This tray forms floor, front and back of a 42 kg bench pump (400 a year). With x from the centre line, y from the case's front and z from the tray's underside, it takes M6 feet at x ±93, y 42 and 405; M6 screws into a tower's foot at x ±113, y 322 and 442, and x −85 and 37, y 318.5 and 433.5; a power supply (M4) at x 41 and 91, y 120 and 270; a 13×19.4 rocker in front at x −104, z 78; and behind, a 27.5×32 mains inlet for 2 mm panels at x −112, z 42, and 25- and 9-pin D-subs at x 80, z 50 and 85. Two M4 earth studs stand on its floor, at x −119, y 272 for the mains and x 112, y 25 for the hood's lead. A hood, 267 wide inside, 465 long, ceiling at z 113.5, has M4 side screws at y 24 and 441, z 13, and leaves a 109 mm notch behind y 430 to close; the motor above x −54, y 164 needs air.

The inlet snaps into a 2 mm panel, so the whole tray is 2 mm DC01 steel, laser-cut and bent. Floor, front and back are one strip. Low flanges, 40 mm high, turn up at the sides, 267 mm apart over their outsides, to fit inside the hood. They stop 8 mm short of the front and back walls, so that each bend folds freely.

Two millimetres would give an M6 thread only two turns, so the feet and the hood screws get holes for clinch nuts. The tower's foot and the power supply have their own threads and need only clearance holes.

The back wall carries a 107 mm wide tongue, folded forward to y 430, which fills the hood's notch behind the tower. Ten slots of 40 × 4 mm in the floor under the motor and ten in the back wall let air through. Two 4 mm holes in the floor take earth studs. The tray is painted, except for a 12 mm circle round each stud hole, which is masked on both faces. Paint under the ring terminals would leave the protective earth to the studs' pressed rims alone. The studs are pressed in after painting, and a film of acid-free grease over the tightened terminals and the bare steel keeps rust off.

CAD program (build123d, mm):

```python
"""Base pan. z = 0 is its underside; the constants give heights from the bench, FOOT_H lower."""

import math
from build123d import *

CLEAR = {3: 3.4, 4: 4.5, 5: 5.5, 6: 6.6, 8: 9}
CLINCH = {3: 4.2, 4: 5.4, 6: 8.7}  # holes for clinch standoffs and nuts
UP = (Align.CENTER, Align.CENTER, Align.MIN)
BOTH = (1, -1)
WIDTH = 270
DEPTH = 465
SHEET, PAN_T = 1.5, 2  # inside bend radii are one thickness
INNER = WIDTH / 2 - SHEET
FOOT_H = 20
BASE_TOP = 135
RECESS = 4
REAR = DEPTH - RECESS
BASE_FLANGE = 40
FLANGE_END = 10
FEET = [(s * 93, y) for y in (42, 405) for s in BOTH]
CASE_SCREWS = [(24, 33), (441, 33)]
POWER_AT, ROCKER_CUT = (-104, 98), (13, 19.4)
INLET_AT, INLET_CUT = (-112, 62), (27.5, 32)  # IEC 60320 C14; its drawer takes a 5 x 20 fuse, T 4 A
DSUB = {9: (17, 25, 31), 25: (39, 47, 53)}  # IEC 60807 D-sub: shell, screw centres, flange
DSUB_REAR = {9: (19.3, 10.7), 25: (41.3, 10.7)}  # its rear shell, which passes the panel
BASE_SOCKETS = [(25, 80, 70), (9, 80, 105)]  # pins, x, z: controller and transducer
VENT, VENT_PITCH = (40, 4), 10  # slots in floor and rear panel
SUPPLY_AT = (66, 195)
SUPPLY_HOLES = (50, 150)
EARTH_AT = (-119, 272)
BOND_AT = (112, 25)
BED_Y = 382
BED_SCREWS = (226, 120)
AXIS_Y = 376
BLOCK_W, BLOCK_D, PLATE_T = 81, 100, 11.5
TOWER = BLOCK_W + 2 * PLATE_T + 2 * SHEET
MODULE = 1.5
TEETH = 60
WORM_D = 17.5  # pitch diameter of the worm that the motor drives; both lie on one axis, at WORM_X
WHEEL_D = MODULE * TEETH
WORM_X = -(WHEEL_D + WORM_D) / 2
WALL_T = 15
WALL_FEET = (-85, 37)
MOTOR_MOUNT = (80, 80, 45)
MOTOR_L = 205
MOTOR_Y = AXIS_Y - BLOCK_D / 2 - WALL_T - MOTOR_MOUNT[2]


def outline(points, plane=Plane.XZ):
    """A closed sketch; a third number rounds that corner."""
    with BuildSketch() as sketch:
        Polygon(*[p[:2] for p in points], align=None)
        for x, y, radius in [p for p in points if len(p) == 3]:
            fillet(sketch.vertices().sort_by_distance((x, y, 0))[0], radius)
    return plane * sketch.sketch


def folded(points, t, plane):
    """The section of a bent sheet, from the corners of its outer face taken anticlockwise; a third number is an inside radius."""
    corners, radii = [Vector(*p[:2]) for p in points], [(*p, t)[2] for p in points[1:-1]]
    normals = [(b - a).normalized().rotate(Axis.Z, 90) for a, b in zip(corners, corners[1:])]
    inner = [p + (m + n) * t / (1 + m.dot(n)) for p, m, n in zip(corners, [normals[0], *normals], [*normals, normals[-1]])]
    outside, inside = [[(side[0].X, side[0].Y), *[(p.X, p.Y, r + more) for p, r in zip(side[1:], radii)], (side[-1].X, side[-1].Y)]
                       for side, more in ((corners, t), (inner, 0))]
    return outline(outside + inside[::-1], plane)


def facing(at, way):
    return Location(Plane(origin=at, z_dir=way))


def holes(places, d, depth=None):
    with Locations(*places):
        Hole(d / 2, depth)


def corners_of(size, at=(0, 0)):
    return [(at[0] + s * size[0] / 2, at[1] + t * size[1] / 2) for s in BOTH for t in BOTH]


def side_flanges(t, height, front, rear, screws):
    """Turns up both sides of a pan between relief slots, with holes for clinch nuts."""
    middle, length = (front + rear) / 2, rear - front - 2 * FLANGE_END
    with Locations((INNER, middle), (-INNER, middle)):
        Box(5 * t, length + 2 * t, t, align=UP, mode=Mode.SUBTRACT)
    section = folded([(-INNER, height), (-INNER, 0), (INNER, 0), (INNER, height)], t, Plane.XZ.offset(-middle))
    extrude(section, length / 2, both=True)
    holes([facing((0, y, z), (1, 0, 0)) for y, z in screws], CLINCH[4])


def dsub_shell(width, height):
    lean = height * math.tan(math.radians(10))
    return outline([(lean - width / 2, -height / 2, 2), (width / 2 - lean, -height / 2, 2), (width / 2, height / 2, 2), (-width / 2, height / 2, 2)], Plane.XY)


def socket_cutouts(sockets, y, floor):
    with BuildSketch(Plane.XZ.offset(-y)) as sketch:
        for pins, x, z in sockets:
            with Locations((x, z - floor)):
                add(dsub_shell(DSUB_REAR[pins][0] + 2, DSUB_REAR[pins][1] + 0.9))
                SlotCenterToCenter(DSUB[pins][1], CLEAR[3])
    return sketch.sketch


FLOOR_SCREWS = [(x, AXIS_Y + s * (BLOCK_D + WALL_T) / 2) for s in BOTH for x in WALL_FEET]
PLATE_SCREWS = corners_of(BED_SCREWS, (0, BED_Y))

wall, top = BASE_TOP - SHEET - 0.3 - FOOT_H, BASE_TOP - FOOT_H
with BuildPart() as pan:
    extrude(folded([(RECESS, wall), (RECESS, 0), (REAR, 0), (REAR, wall)], PAN_T, Plane.YZ), INNER - PAN_T - 0.3, both=True)
    side_flanges(PAN_T, BASE_FLANGE, RECESS, REAR, [(y, z - FOOT_H) for y, z in CASE_SCREWS])
    with Locations((0, REAR, top)):  # a tongue shuts the case top's notch behind the tower
        Box(TOWER + 2 * PAN_T, 2 * PAN_T, 5 * PAN_T, mode=Mode.SUBTRACT)
    extrude(folded([(REAR, top - 10), (REAR, top), (AXIS_Y + TOWER / 2 + 0.5, top)], PAN_T, Plane.YZ), TOWER / 2, both=True)
    with BuildSketch(Plane.XZ.offset(-RECESS)):
        with Locations((POWER_AT[0], POWER_AT[1] - FOOT_H)):
            Rectangle(*ROCKER_CUT)
    extrude(amount=-PAN_T, mode=Mode.SUBTRACT)
    with BuildSketch(Plane.XZ.offset(-REAR)):
        with Locations((INLET_AT[0], INLET_AT[1] - FOOT_H)):
            RectangleRounded(*INLET_CUT, 1)
        with Locations((-25, 75)), GridLocations(VENT_PITCH, 0, 10, 1):
            SlotOverall(*VENT, rotation=90)
    extrude(amount=PAN_T, mode=Mode.SUBTRACT)
    extrude(socket_cutouts(BASE_SOCKETS, REAR, FOOT_H), PAN_T, mode=Mode.SUBTRACT)
    with BuildSketch():
        with Locations((WORM_X, MOTOR_Y - MOTOR_L / 2)), GridLocations(0, VENT_PITCH, 1, 10):
            SlotOverall(*VENT)
    extrude(amount=PAN_T, mode=Mode.SUBTRACT)
    holes(FEET, CLINCH[6], PAN_T)
    holes(FLOOR_SCREWS + PLATE_SCREWS, CLEAR[6], PAN_T)
    holes(corners_of(SUPPLY_HOLES, SUPPLY_AT), CLEAR[4], PAN_T)
    holes([EARTH_AT, BOND_AT], 4, PAN_T)  # earth studs: a 12 mm circle round each stays free of paint, on both faces

result = pan.part
```
